A breaker's trip actuator holds its plunger up with a magnet, against a spring, until a pulse in a coil cancels the magnet. The yoke carries these parts on a frame plate and leads the flux from the magnet back to the plunger.

The axis is vertical, 14 mm off the plate. Heights are from the spring's upper end, which must bear on the yoke:

- brass guide tube for the plunger: 14 mm outside, from 0 to 36 mm;
- coil bobbin: from 3 to 35.8 mm, 16 mm across at its ends; its flanges are 21 mm across, and their rims start 0.9 mm in from the ends;
- disc magnet on top of the core: 18 mm across, from 39 to 42 mm; it needs a flat seat above it;
- pole face between core and plunger: 9.4 mm across;
- frame plate: 5 mm thick, with two 3.4 mm holes facing the axis at 12 and 27 mm, open to screws from its far side.

The spring is 17 mm outside, of 1.6 mm wire, and pushes with 86 N while the plunger is held. Yearly quantity: 3,000.

The flux needs a closed steel path from the top of the magnet, round the coil and back to the plunger. A strip folded to a U gives that in one piece, without joints that would weaken the magnet. Low-carbon DC01 folds well and conducts flux well.

The strip is 26 x 3 mm. At a tapped hole 23 x 3 = 69 mm² are left, the same area as the 9.4 mm pole face, so the back isn't a bottleneck. The legs stand 39 mm apart inside. The upper one seats the magnet; the lower one has a 14.03 mm hole for the tube, and the spring bears round it. The inside bends have a radius of only 1.5 mm and end 0.5 mm short of the magnet's edge, so that it lies flat.

The spring draws the legs together: 86 N x 12.5 mm on the 23 x 3²/6 mm³ at a tapped hole is 31 MPa.

Only 0.5 mm is left between back and bobbin, too little for a screw head or a nut. The back is therefore tapped M3 in two places, for screws from beyond the plate.

The model, in build123d:

```python
"""Actuator yoke. Leads the magnet's flux from its upper leg round to the plunger, which passes through the lower one.

Y points up, and the spring's upper end is at Y = 31. The frame plate's face is at Z = 0.
"""

import math
from build123d import *

def polar(centre, radius, angle):
    return (centre[0] + radius * math.cos(math.radians(angle)), centre[1] + radius * math.sin(math.radians(angle)))


def heading(a, b):
    return math.degrees(math.atan2(b[1] - a[1], b[0] - a[0]))


def corners(points):
    """Each corner of an outline: its place, its radius, the heading into it and the turn that it makes."""
    for before, here, after in zip([points[-1], *points], points, [*points[1:], points[0]]):
        way = heading(before, here)
        yield here[:2], here[2] if len(here) > 2 else 0, way, (heading(here, after) - way + 180) % 360 - 180


PLAY = 0.2  # of a plunger in its guide tube
TIGHT = 0.03  # play of the guide tube in its hole
COIL_AXIS = 14
YOKE_T, YOKE_W, YOKE_Y = 3, 26, (2, 41)
BOBBIN_FLANGE = 21
PLUNGER_D = 10.8
GUIDE_TUBE = (PLUNGER_D + PLAY, 12, YOKE_Y[1] - YOKE_Y[0] - YOKE_T)  # bore, outside, length of a slimmer coil's tube; the actuator's is as long
ACTUATOR_YOKE = (31, 76)
ACTUATOR_SCREWS = [(0, 43), (0, 58)]
ARMATURE_D = 12.8
ACTUATOR_TUBE = (ARMATURE_D + PLAY, 14, GUIDE_TUBE[2])
CUT = Mode.SUBTRACT
PLANES = {"x": lambda at: Plane.YZ.offset(at), "y": lambda at: Plane.XZ.offset(-at), "z": lambda at: Plane.XY.offset(at)}
RIGHT = (1, 0, 0)
REAR = (0, 1, 0)
UP = (0, 0, 1)
AXES = {"x": RIGHT, "y": REAR, "z": UP}


def outline(points):
    """A face through corners (u, v) or (u, v, radius)."""
    if sum(turn for *_, turn in corners(points)) < 0:
        points = points[::-1]
    runs = []
    for at, r, way, turn in corners(points):
        half = math.radians(abs(turn) / 2)
        crown = polar(at, r / math.cos(half) - r, way + turn / 2 + math.copysign(90, turn))
        runs.append([polar(at, -r * math.tan(half), way), crown, polar(at, r * math.tan(half), way + turn)] if r else [at])
    edges = []
    for run, following in zip(runs, [*runs[1:], runs[0]]):
        edges += [Edge.make_three_point_arc(*run)] if len(run) > 1 else []
        edges += [Edge.make_line(run[-1], following[0])] if math.dist(run[-1], following[0]) > 1e-6 else []
    return Face(Wire(edges))


def prism(axis, points, start, end, mode=Mode.ADD):
    extrude(PLANES[axis](start) * outline(points), amount=end - start, dir=AXES[axis], mode=mode)


def rounds(axis, d, centres, start, end, mode=Mode.ADD, draft=0):
    """Bosses or holes along an axis, d across at start."""
    length, way = abs(end - start), Vector(AXES[axis]) * math.copysign(1, end - start)
    seats = [Plane(PLANES[axis](start).from_local_coords(c), z_dir=way) for c in centres]
    small = d / 2 - length * math.tan(math.radians(draft))
    add([Solid.make_cone(d / 2, small, length, seat) if draft else Solid.make_cylinder(d / 2, length, seat) for seat in seats], mode=mode)


def bores(axis, d, centres, start, end, draft=0):
    rounds(axis, d, centres, start, end, CUT, draft)


def folded(axis, path, start, end, t, r=None):
    """Sheet of thickness t bent along its middle line path, with the inside radius r (t if not given)."""
    r, ways = r or t, [heading(a, b) for a, b in zip(path, path[1:])]
    faces = {1: [], -1: []}
    for at, way, onward in zip(path, [ways[0], *ways], [*ways, ways[-1]]):
        turn = (onward - way + 180) % 360 - 180
        for hand, face in faces.items():
            face.append((*polar(at, hand * t / 2 / math.cos(math.radians(turn / 2)), way + turn / 2 + 90), 0 if abs(turn) < 1e-6 else r if hand * turn > 0 else r + t))
    prism(axis, faces[-1] + faces[1][::-1], start, end)


low, high, mid, top = ACTUATOR_YOKE[0] + YOKE_T / 2, ACTUATOR_YOKE[1] - YOKE_T / 2, YOKE_T / 2, COIL_AXIS + BOBBIN_FLANGE / 2
with BuildPart() as yoke:
    folded("x", [(low, top), (low, mid), (high, mid), (high, top)], -YOKE_W / 2, YOKE_W / 2, YOKE_T, mid)
    bores("y", ACTUATOR_TUBE[1] + TIGHT, [(0, COIL_AXIS)], ACTUATOR_YOKE[0], ACTUATOR_YOKE[0] + YOKE_T)
    bores("z", 3, ACTUATOR_SCREWS, 0, YOKE_T)

result = yoke.part
```
